- Closes each end of a tilting cradle and carries its trunnion. One end also carries the worm wheel segment that tilts it.
- Datum: tilt axis; x to the rear, y up, angles from x toward y.
- Trunnion: spigot 25 mm across, 10 long; flange 60 across; four M6 screws on a 46 mm circle, at 45 degrees.
- Segment: three M8 screws at radius 42, at 200, 270 and 340 degrees; two 8 mm dowels at 235 and 305, reaching 10 mm in.
- Welded to the deck's underside at y = 32, and between walls 190 mm apart, centred on x = -20, that end at y = -18.
- Tray-shaped cover: floor at y = -51, 206 mm wide inside, inner bend radius 2; M4 screws from below at x = -82 and 42.
- The outer faces must be square to the axis after welding.
- Load: 160 N m about the axis, from a tooth force of 1.7 kN on the segment; 1.6 kN at the trunnion.
- 600 a year.

The outline is a flat plate with many holes, so it is laser-cut from S235, welded in, and only then faced, bored and drilled. Welding would pull a finished bore out of line.

The finished thickness is 11 mm. That takes the 10 mm spigot and dowels, and gives the M8 screws enough thread. The two dowels, 48 mm apart, carry the tilt moment with 160 / 0.048 = 3.3 kN each. With half the tooth force added, the harder-loaded one takes 4.2 kN, or 52 MPa on the hole's wall over 10 mm.

The upper part is 190 mm wide to fit between the walls. Below them it widens to 205, which leaves the cover 0.5 mm a side, and 3 mm chamfers clear the cover's bends. The M4 holes are tapped into the bottom edge at mid-thickness.

Both ends have the same holes, although only one carries the segment. One part then serves both places.

The model, in CadQuery:

```python
"""Cradle end."""

from math import cos, radians, sin
import cadquery as cq

PITCH = {3: 0.5, 4: 0.7, 5: 0.8, 6: 1, 8: 1.25, 10: 1.5}  # ISO coarse threads
EDGE_R = 0.5


def polar(r, angle, centre=(0, 0)):
    return centre[0] + r * cos(radians(angle)), centre[1] + r * sin(radians(angle))


def bolt_circle(d, count, start=0, centre=(0, 0)):
    return [polar(d / 2, start + i * 360 / count, centre) for i in range(count)]


AXIS_Y = 20
AXIS_Z = 383
DECK_Z = 425
CRADLE_W = 210
CRADLE_H = 95
DECK_T = 10
AXIS_DROP = DECK_Z - AXIS_Z
BELLY, DECK_W = CRADLE_H - AXIS_DROP, CRADLE_W - 2 * DECK_T
PAN_T, PAN_H, PAN_SCREW_Y = 2, 34.5, 62
END_T = 11  # the end plates stand proud, and are faced and bored in line after welding
STUB_D = 25
TRUNNION_SCREWS = bolt_circle(46, 4, 45)
SECTOR_SCREWS, SECTOR_PINS = [polar(42, a) for a in (200, 270, 340)], [polar(42, a) for a in (235, 305)]
PIN_D = 8


def tapped(body, places, m, depth, face):
    """Blind threads, drilled three pitches deeper."""
    return (
        body.copyWorkplane(face)
        .pushPoints(places)
        .hole(m, depth)
        .pushPoints(places)
        .hole(m - PITCH[m], depth + 3 * PITCH[m])
    )


def end_blank():
    """The cradle's end, about the tilt axis."""
    base = cq.Workplane("XY", origin=(-AXIS_Y, PAN_T - BELLY, 0))
    upper = base.box(DECK_W, CRADLE_H - DECK_T - PAN_T, END_T, centered=(True, False, False))
    return (
        base.box(CRADLE_W - 2 * PAN_T - 1, PAN_H - PAN_T, END_T, centered=(True, False, False))
        .edges("|Z and <Y")
        .chamfer(3)
        .union(upper)
    )


end = (
    end_blank()
    .faces("|Z")
    .edges()
    .fillet(EDGE_R)
    .copyWorkplane(cq.Workplane("XY", origin=(0, 0, END_T)))
    .pushPoints([(0, 0)])
    .hole(STUB_D)
    .pushPoints(TRUNNION_SCREWS)
    .hole(6)
    .pushPoints(SECTOR_SCREWS)
    .hole(8)
    .pushPoints(SECTOR_PINS)
    .hole(PIN_D)
)
end = tapped(
    end,
    [(y - AXIS_Y, END_T / 2) for y in (-PAN_SCREW_Y, PAN_SCREW_Y)],
    4,
    10,
    cq.Workplane("XZ", origin=(0, PAN_T - BELLY, 0)),
)

result = end
```
